Background: a thyristor chip passes its load current upwards into a copper strap, while its trigger contact sits near the edge of the same face. This disc joins chip and strap. Datum: chip axis, X towards the trigger contact.

- Chip top: silicon, 3 ppm/K, 15.5 mm across inside its bevel; soldered.
- Trigger wire foot: 1.4 mm across, centred at X = 6.1 mm; keep at least 0.8 mm from it.
- Strap above: copper, 17 ppm/K, soldered flat from X = −3 to 4 mm, 12 mm wide, with 2.5 mm corners at the X = 4 end; support all of it.
- Current: 80 A mean, at most 0.5 A/mm² through the chip face.
- Height at most 1.5 mm.
- Yearly need: 50,000.

Soldered straight to the chip, the copper strap would strain it at each heating. Molybdenum, at 5 ppm/K, stays close to silicon and spreads the current over the face.

The disc is 14.5 mm across, which leaves 0.5 mm of chip free inside the bevel. A rounded notch 3.2 mm wide, centred on the trigger contact and open to the rim, keeps 0.9 mm from the wire's foot. It ends at X = 4.5 mm, so the strap's toe is still fully carried. About 158 mm² remains: 80/158 = 0.51 A/mm², just over the 0.5 allowed. As drawn, the disc is thus about 2 mm² short of the 160 mm² it needs. Before it is made, its diameter must grow to 14.7 mm: that gives about 162 mm² and 0.49 A/mm², and still leaves 0.4 mm of chip free inside the bevel.

I make it 1.1 mm thick, within the height allowed. It is notched and blanked from rolled sheet; the round-ended notch spares both punch and brittle metal a sharp corner. Lapping and nickel plating prepare both faces for solder.

The part in build123d (millimetres):

```python
"""Cathode disc."""

from build123d import *

CATHODE_DISC_D, CATHODE_DISC_T = 14.5, 1.1
GATE_PAD_X, NOTCH_W = 6.1, 3.2

# The notch clears the gate pad
with BuildPart() as disc:
    with BuildSketch():
        Circle(CATHODE_DISC_D / 2)
        SlotCenterPoint((CATHODE_DISC_D / 2, 0), (GATE_PAD_X, 0), NOTCH_W, mode=Mode.SUBTRACT)
    extrude(amount=CATHODE_DISC_T)

result = disc.part
```
